Spent garnet, 80 mesh or about 0.18 mm, washes over the axle ends of a waterjet crawler. Each end turns in a sealed ball bearing behind an aluminium cap, and the bearing's rubber seal won't last if whole grains reach it. We want a barrier in front of it that needs no care.

Take the bearing's outer face as zero, outward positive. The cap has a 22 mm bore from 0 to 3 mm, where its outer face lies. The stainless axle, 12 mm in diameter, passes through the middle and ends level with that face. It turns at no more than 4 rpm and runs true to the bore. The barrier must not touch the bearing, and it is fitted last, from outside, because the bore is needed until then for pressing the bearing home. It carries no load. Four go into each carriage, 1,200 a year.

At 4 rpm a narrow gap is enough, and it has no lip to wear. I make a plain ring with a 12.3 mm bore, which leaves about 0.15 mm round the axle. That is less than a fresh 0.18 mm grain. Finer broken grit and water can still pass, and the bearing's own seal has to deal with those.

The ring is turned from CuSn12 bronze. If the axle does touch it, the bronze wears before the stainless steel.

Outside it measures 22.07 mm, a press fit of 0.07 mm in the cap, so it needs no other fixing. Its leading edge tapers to 21.4 mm over 0.3 mm, which starts it squarely. It is 2 mm thick in a seat 3 mm deep: pressed 0.5 mm below the cap's face, it stays 0.5 mm clear of the bearing. The bore opens to 13.5 mm at the outer face.

CAD program (CadQuery, mm):

```python
"""Copper gland, a ring of CuSn12 bronze.

z = 0 is its inner face, 0.5 mm outward of the bearing's outer face; +z points outward.
"""

import cadquery as cq

JOURNAL_D = 12
COPPER_D = 22
COPPER_T = 2
COPPER_GRIP = 0.07
COPPER_BORE, COPPER_MOUTH = JOURNAL_D + 0.3, JOURNAL_D + 1.5


def turned(*corners):
    """Turned piece, from the (diameter, z) corners of its half section."""
    return (
        cq.Workplane("XZ")
        .polyline([(d / 2, z) for d, z in corners])
        .close()
        .revolve(360, (0, 0), (0, 1))
    )


result = turned(
    (COPPER_BORE, 0),
    (COPPER_D - 0.6, 0),
    (COPPER_D + COPPER_GRIP, 0.3),
    (COPPER_D + COPPER_GRIP, COPPER_T),
    (COPPER_MOUTH, COPPER_T),
    (COPPER_BORE, COPPER_T - 0.6),
)
```
